A small latch on a pair of garden shears has to swing freely about one permanent pin, and that pin is yours.

Stack, from the back: a spring washer, 3.2 mm bore, working height 0.6 mm; a steel lug 6 mm thick with a 3.1 mm hole; a gap of 0.25 mm; then the latch, 2.4 mm thick with a 2.6 mm hole. The pin turns with the latch and keeps the washer squeezed. Above the latch there is room for something 5.5 mm across and 2 mm high, which the thumb will brush.

When the locked grips are pulled apart, the latch pushes sideways on the pin with 375 N. Rain and sap are normal. Yearly need: 50,000.

Setting a plain rivet would clamp the latch to the lug. A shoulder prevents it: 3 mm in diameter and 6.85 mm long, which is washer, lug and gap added up. The latch is held against its end, and the shoulder turns in the lug with 0.1 mm of play.

Above it a 2.5 mm shank passes through the latch. The side load shears it at 375 / 4.9 = 76 MPa; bending comes on top and needs a test.

I use 304 stainless rivet wire. It is soft enough to head cold and to spin at assembly, and it does not rust where setting would have cracked a coating.

The flat head is 6 mm across and 1.2 mm thick and holds the washer. The tail is spun to a smooth dome, 5.4 mm across and 1.6 mm high.

CAD program (FreeCAD, mm):

```python
"""Latch rivet. As set, with its tail spun to a dome on the latch."""

import math

import FreeCAD as App
import Part
from FreeCAD import Vector

BLADE_SIDE, HOOK_SIDE = -1, 1  # the side of y on which each arm has its handle
FORGE_STOCK = 1
LUG_Z = 4
LUG_FACE = {BLADE_SIDE: 3, HOOK_SIDE: 2.7}
LATCH_T = 2.4
RIDGE_H = 0.25
WAVE_T = 0.6
WAVE_SEAT_Z = FORGE_STOCK - LUG_Z  # milled back of the blade arm's lug
LATCH_Z = LUG_FACE[BLADE_SIDE] + RIDGE_H
DOME_D, DOME_H, DOME_RIM, DOME_R = 5.4, 1.6, 0.3, 2.8
STUD_D = 3
STUD_HEAD_T = 1.2
STUD_L = LATCH_Z - WAVE_SEAT_Z + WAVE_T
STUD_HEAD_D = 6
SHANK_D = 2.5


def rounded(corners):
    """The face inside an outline."""
    points = [Vector(c[0], 0, c[1]) for c in corners]
    bends = []  # start, middle and end of the arc at each corner
    for i, corner in enumerate(corners):
        point = points[i]
        if len(corner) < 3:
            bends.append((point, None, point))
            continue
        radius = corner[2]
        back = (points[i - 1] - point).normalize()
        ahead = (points[(i + 1) % len(points)] - point).normalize()
        half = back.getAngle(ahead) / 2
        reach = radius / math.tan(half)
        middle = point + (back + ahead).normalize() * (radius / math.sin(half) - radius)
        bends.append((point + back * reach, middle, point + ahead * reach))
    edges = []
    for (start, middle, end), following in zip(bends, bends[1:] + bends[:1]):
        if middle is not None:
            edges.append(Part.Arc(start, middle, end).toShape())
        edges.append(Part.LineSegment(end, following[0]).toShape())
    return Part.Face(Part.Wire(edges))


def turned(profile):
    """The round body of an outline in (radius, z)."""
    return rounded(profile).revolve(Vector(0, 0, 0), Vector(0, 0, 1), 360)


def latch_stud():
    """Profile of the latch rivet from its flat head up to the shank; the shoulder bears on the latch at z = 0."""
    back = -STUD_L - STUD_HEAD_T
    return [(0, back), (STUD_HEAD_D / 2, back, 0.5), (STUD_HEAD_D / 2, -STUD_L), (STUD_D / 2, -STUD_L), (STUD_D / 2, 0), (SHANK_D / 2, 0)]


dome = [(SHANK_D / 2, 0), (DOME_D / 2, 0), (DOME_D / 2, DOME_RIM), (DOME_D / 3, DOME_H, DOME_R), (0, DOME_H)]

result = turned(latch_stud() + [(r, LATCH_T + z, *radius) for r, z, *radius in dome])
Part.show(result)
```
